- Left side of a benchtop analyzer, round a bottle door and a computer's sockets. Service removes it from the rear.
- Datum: centre plane, front plane, bench (x right, y back, z up). Outer face x -160.
- Front sheet, y 2 to 3.5: slot 6.6 wide, 3 high at x -146, z 394. Ledges behind it at z 393.
- Floor: underside z 10; an M3 stud at (-150, 214) hangs 4.5 mm below it.
- Rear panel: outer face y 336; M4 threads at x -148, z 45, 205, 365. A notch from x -140 outward, z 393 to 395, lets the upper flange through.
- Top cover's lower edge: z 395.
- Door: y 1 to 190, z 12.5 to 291, flush outside; pivot (-151, 180.5); opens at least 90°.
- Sockets end at x -158.5. Two USB pairs, 15.6 long, 13.4 high: y 218.9, z 211 and 229. Network, 13.6 long, 16 high: y 217.9, z 247.8.
- 230 V mains inside: the panel must be earthed.
- Wiped with disinfectant. Quantity: 2,000 yearly.

The panel is fitted 6 mm too far back and slid forward, which locks its front without screws.

- **Top front:** a 6 mm wide tongue enters the front sheet's slot.
- **Bottom:** a hooked slot in the lower flange passes the stud and then closes behind it, with 0.6 mm of play outward.
- **Rear:** three M4 screws go through a 19 mm flange and stop the slide. Toothed washers under their heads bite through the paint and earth the panel.
- **Top:** the upper flange hangs 0.5 mm above the ledges, which catch the panel while the screws go in.

The door takes the lower front, so the panel is L-shaped, with a 1.5 mm gap above and behind the door. The panel's edge is also the door's stop: its outer face meets it at 2 x atan(11/9) = 101°.

Socket windows have 0.5 mm to spare all round. The sockets end 0.5 mm inside the sheet, so they don't catch as it slides.

It is 1 mm DC01 steel, turret punched, bent, brushed at the cut edges and powder-coated.

CAD program (CadQuery, mm):

```python
"""Left panel."""

import math
import cadquery as cq

BACK = (0, 1, 0)
UP = (0, 0, 1)
DOWN = (0, 0, -1)
CLEAR = {2: 2.4, 2.5: 2.9, 3: 3.4, 4: 4.8}

HALF = 160
DEPTH = 337
FLOOR = 10
SEAM = 395
T = 1.5
SKIN = 1
GAP = 0.5
SIDE = HALF - SKIN
FRAME_Y = 2
REAR_Y = DEPTH - SKIN
LIP = 19
TONGUE = (143, 149)
EDGE_BREAK = 0.2  # on the cut edges of the outer panels
DOOR_Y = 190
DOOR_Z = (12.5, 291)
DOOR_GAP = 1.5
BAY_REAR = 198
PCB = 1.6
STANDOFF = 10
COMPUTER, PORTS = (-114, BAY_REAR + T + STANDOFF, 230), [(-19, 13.4, 15.6), (-1, 13.4, 15.6), (17.8, 16, 13.6)]
LEFT_SCREWS = [(-148, z) for z in (45, 205, 365)]
PANEL_STUD = (-150, 214)


def block(x0, x1, y0, y1, z0, z1):
    return cq.Workplane("XY", origin=((x0 + x1) / 2, (y0 + y1) / 2, (z0 + z1) / 2)).box(
        abs(x1 - x0), abs(y1 - y0), abs(z1 - z0)
    )


def flange(corner, out, leg, length, t=SKIN):
    """A bend and its leg. corner is one end of the outside corner; the leg turns from the way out to +x."""
    normal = cq.Vector(out).cross(cq.Vector(1, 0, 0))
    r, k = 2 * t, math.sqrt(0.5)
    return (
        cq.Workplane(cq.Plane(origin=corner, xDir=out, normal=normal))
        .moveTo(-r, 0)
        .threePointArc((-r + r * k, r - r * k), (0, r))
        .lineTo(0, leg)
        .lineTo(-t, leg)
        .lineTo(-t, r)
        .threePointArc((-r + t * k, r - t * k), (-r, t))
        .close()
        .extrude(length)
    )


def break_edges(sheet, size):
    """Chamfers a bent sheet's outline and windows on both its sides."""
    bend_lines = sheet.faces("%CYLINDER").edges("%LINE").vals()
    burrs = []
    for edge in sheet.edges().vals():
        # leave the short edges across the sheet and the lines where a bend begins
        if edge.Length() < SKIN + 0.01 or any(edge.isSame(line) for line in bend_lines):
            continue
        start, along = edge.positionAt(0), edge.tangentAt(0)
        if edge.geomType() == "CIRCLE":
            r = edge.radius()
            plane = cq.Plane(origin=start, xDir=edge.arcCenter() - start, normal=along)
            burr = cq.Workplane(plane).polygon(4, 2 * size).revolve(90, (r, 0, 0), (r, 1, 0))
        else:
            plane = cq.Plane(origin=start, xDir=cq.Vector(along.y, along.z, along.x), normal=along)
            burr = cq.Workplane(plane).polygon(4, 2 * size).extrude(edge.Length())
        burrs.append(burr.val())
    return sheet.newObject([sheet.val().cut(*burrs)])


low, top, (x, y) = FLOOR - GAP - SKIN, SEAM - GAP, PANEL_STUD
start = DOOR_Y + DOOR_GAP
end = REAR_Y - SKIN

panel = (
    block(-HALF, -SIDE, 2 * GAP, end, low + 2 * SKIN, top - 2 * SKIN)
    .cut(block(-HALF - 1, -SIDE + 1, 0, start, FLOOR, DOOR_Z[1] + DOOR_GAP))
    .union(flange((-HALF, 4, top), UP, HALF - TONGUE[0], end - 4))
    .union(block(-TONGUE[0], -TONGUE[1], FRAME_Y + T - 5, 4, top - SKIN, top))  # the tongue enters the front frame
    .union(flange((-HALF, end, low), DOWN, 12, end - start))
    .union(block(LIP - HALF, x, y - 14, y + 14, low, low + SKIN))  # hooks behind a stud of the base as the panel slides forward
    .cut(block(x + 2.1, x - 2.9, y - 8.5, y + 2.5, low, low + SKIN))
    .cut(block(LIP - HALF, x, y - 8.5, y - 3.5, low, low + SKIN))
    .union(flange((-HALF, DEPTH, top - 2 * SKIN), BACK, LIP, top - low - 4 * SKIN))
)

for z, w, h in PORTS:  # four USB ports and the network port
    port = cq.Workplane("XY", origin=(COMPUTER[0] - 45, COMPUTER[1] + PCB + h / 2, COMPUTER[2] + z))
    panel = panel.cut(port.box(6, h + 1, w + 1))

panel = break_edges(panel, EDGE_BREAK)

screw_holes = cq.Workplane("XZ", origin=(0, DEPTH, 0)).pushPoints(LEFT_SCREWS).circle(CLEAR[4] / 2).extrude(4)
result = panel.cut(screw_holes)
```
